Warm air from the kiosk's condensing unit must leave by the right side vent and not drift back into the machine bay. Please design the duct between them.

Heights are from the bay's floor, and lengths along the side from the vent's middle, in mm. The condenser's outlet is a 290 square, centred at length 0 and height 165. The vent opening is 430 long and 340 high, centred at length 0 and height 240. From the outlet's face to the insect mesh behind the vent there are 60. The vent's panel and its mesh end within 12 of the opening's edge; beyond them the side's skin lies 62 from the outlet's face. Frame posts limit the duct to lengths -240 and +323.

The floor has two M4 threads, 13 from the outlet's face, at lengths -135 and +85.

The air is warm and dusty, and there is no load beyond the fan's pressure. We build 300 a year.

Outlet and vent overlap but are not level, so a straight sleeve will not do. I use a shallow box that is open towards the vent. It collects the air low down and lets it spread up behind the whole opening.

The box is 460 mm long, 425 mm high and 60 mm deep. It surrounds the vent by 15 mm at each side and at the top, and leaves about 1 mm at the condenser. This gap leaks a little, but nothing rubs or rattles.

The side's skin sets the depth, because the rim stands outside the vent's panel. A box 58 mm deep would end almost 3 mm short of the skin; along the sides and the top that is nearly 40 cm² through which warm air drifts back into the bay. 60 mm leaves about 1 mm here too, a third of that leak, and the walls pass the panel's edge with 2 mm to spare.

Its back has a 280 mm square mouth with 10 mm corners, centred on the outlet and 5 mm smaller all round, so little air slips past the edge.

With almost no load, 1 mm sheet is enough. Galvanised steel needs no paint in a hidden bay. It is laser-cut and folded up on four sides. The lower side stands on the floor, and its two 5 mm holes take the screws.

The model, in CadQuery:

```python
"""Condenser duct. Leads the condenser's warm air out at the right vent; room air comes in at the left and the rear.
Its x is the length from the vent's middle, its y the height over the floor, and its z the depth from the back towards the vent.
VENT_Y, DUCT_X and DUCT_FOOT_YS are places in the whole kiosk; only their differences count here."""

import cadquery as cq

LINER = 1
VENT_Y = 255
DUCT_X, DUCT, DUCT_MOUTH, DUCT_FOOT_YS, FAN_Z = 473, (460, 425, 60), 280, (120, 340), 165


def bent_sheet(plane, width, height, t, length):
    """Feature: a bent U section drawn on plane, from its origin along its x, and run along its normal."""
    bend = 2 * t
    return (
        plane.moveTo(0, height)
        .lineTo(0, bend)
        .tangentArcPoint((bend, 0), relative=False)
        .lineTo(width - bend, 0)
        .tangentArcPoint((width, bend), relative=False)
        .lineTo(width, height)
        .lineTo(width - t, height)
        .lineTo(width - t, bend)
        .tangentArcPoint((width - bend, t), relative=False)
        .lineTo(bend, t)
        .tangentArcPoint((t, bend), relative=False)
        .lineTo(t, height)
        .close()
        .extrude(length)
    )


def pan(xs, ys, height, t):
    """Feature: a sheet pan whose floor lies at z = 0, with walls up and closed corners."""
    bend = 2 * t
    width, length = xs[1] - xs[0], ys[1] - ys[0]
    across = cq.Workplane("YZ", origin=(xs[0] + bend, ys[0], 0))
    along = cq.Workplane("XZ", origin=(xs[0], ys[1] - bend, 0))
    body = bent_sheet(across, length, height, t, width - 2 * bend).union(
        bent_sheet(along, width, height, t, length - 2 * bend)
    )
    for y in (ys[0], ys[1] - t):
        wall = cq.Workplane("XY").box(width, t, height - 2.5 * t, centered=False)
        body = body.union(wall.translate((xs[0], y, 2.5 * t)))
    return body


DUCT_FEET = [(DUCT_X + 12, y) for y in DUCT_FOOT_YS]

w, h, depth = DUCT
duct = pan((-w / 2, w / 2), (0, h), depth, LINER)

mouth = (
    cq.Workplane("XY", origin=(0, FAN_Z, 0))
    .rect(DUCT_MOUTH, DUCT_MOUTH)
    .extrude(LINER)
    .edges("|Z")
    .fillet(10)
)
foot_holes = (
    cq.Workplane("XZ")
    .pushPoints([(y - VENT_Y, x - DUCT_X) for x, y in DUCT_FEET])
    .circle(5 / 2)
    .extrude(-LINER)
)
duct = duct.cut(mouth).cut(foot_holes)

result = duct
```
